Background: in a delivery robot, a computer on its shelf hangs below an 8 mm aluminium plate and is removed toward the rear. One part per robot, 1,000 a year, joins shelf to plate and stays in place when the shelf leaves.

Datum: the plate's underside; distances to the rear count from a row of two M4 threads in it, 30 mm to each side of the middle.
- The shelf ends in an upright flange whose front face must lie 18 mm behind that row. Its two 4.5 mm holes are 30 mm to each side, 45 mm below the plate.
- The shelf's screws are driven from the rear, with no access behind them.
- Shelf and computer weigh 1.4 kg, centred 75 mm forward of the flange's front face. Allow three times that over door sills.

The load hangs forward of its own fixing, so the joint sees a moment: 1.4 kg at 75 mm is 1 N m, and 3 N m over a sill. An angle in 2.5 mm DC01, 84 mm wide, carries it. Across the two threaded holes that is about 38 MPa.

The upper leg lies flat under the plate and takes two M4 screws from below. The other leg drops 54 mm, with its rear face 18 mm behind the screws, where the shelf's flange meets it. Nobody can hold a nut there, so the leg has its own M4 threads, 45 mm down. In 2.5 mm sheet these have three and a half turns, enough for screws that each see a few hundred newtons at most.

One bend, laser-cut outline, zinc plated.

The model, in FreeCAD:

```python
"""Shelf hanger. z = 0 is the plate's underside and +y points to the rear; the row of threads in the plate lies at y = 104."""

import math
import FreeCAD as App
import Part
from FreeCAD import Vector

SIDES = (-1, 1)
CLEAR = {3: 3.4, 4: 4.5, 5: 5.5, 6: 6.6, 8: 9}  # ISO 273 clearance holes
PLATE_TOP = 42
POST_LENGTH = 206
DECK_T = 3
DECK_Z = PLATE_TOP + POST_LENGTH
DECK_TOP = DECK_Z + DECK_T
TOP_PLATE_Z = DECK_TOP + POST_LENGTH
SHELF_T = 2.5
SHELF_Y = 122
SHELF_SCREW_X = 30
SHELF_SCREW_Z = 412
HANGER_SCREW_Y = 104

HANGER_SCREWS = [(s * SHELF_SCREW_X, HANGER_SCREW_Y) for s in SIDES]

z = SHELF_SCREW_Z - TOP_PLATE_Z
half_width = SHELF_SCREW_X + 12
front = HANGER_SCREW_Y - 12
bottom = z - 9

# The section of bent sheet; the inside radius is one thickness.
inner = SHELF_T
outer = 2 * SHELF_T
bend_y = SHELF_Y - outer
bend_z = -outer
c = math.cos(math.radians(45))


def point(y, z):
    return Vector(-half_width, y, z)


section = Part.Wire([
    Part.LineSegment(point(SHELF_Y, bottom), point(SHELF_Y, bend_z)).toShape(),
    Part.Arc(point(SHELF_Y, bend_z),
             point(bend_y + outer * c, bend_z + outer * c),
             point(bend_y, 0)).toShape(),
    Part.LineSegment(point(bend_y, 0), point(front, 0)).toShape(),
    Part.LineSegment(point(front, 0), point(front, -SHELF_T)).toShape(),
    Part.LineSegment(point(front, -SHELF_T), point(bend_y, -SHELF_T)).toShape(),
    Part.Arc(point(bend_y, -SHELF_T),
             point(bend_y + inner * c, bend_z + inner * c),
             point(SHELF_Y - SHELF_T, bend_z)).toShape(),
    Part.LineSegment(point(SHELF_Y - SHELF_T, bend_z), point(SHELF_Y - SHELF_T, bottom)).toShape(),
    Part.LineSegment(point(SHELF_Y - SHELF_T, bottom), point(SHELF_Y, bottom)).toShape(),
])
hanger = Part.Face(section).extrude(Vector(2 * half_width, 0, 0))

holes = [Part.makeCylinder(CLEAR[4] / 2, SHELF_T + 2, Vector(x, y, -SHELF_T - 1))
         for x, y in HANGER_SCREWS]
holes += [Part.makeCylinder(4 / 2, SHELF_T + 2,
                            Vector(s * SHELF_SCREW_X, SHELF_Y - SHELF_T - 1, z), Vector(0, 1, 0))
          for s in SIDES]
for hole in holes:
    hanger = hanger.cut(hole)

result = hanger
Part.show(result)
```
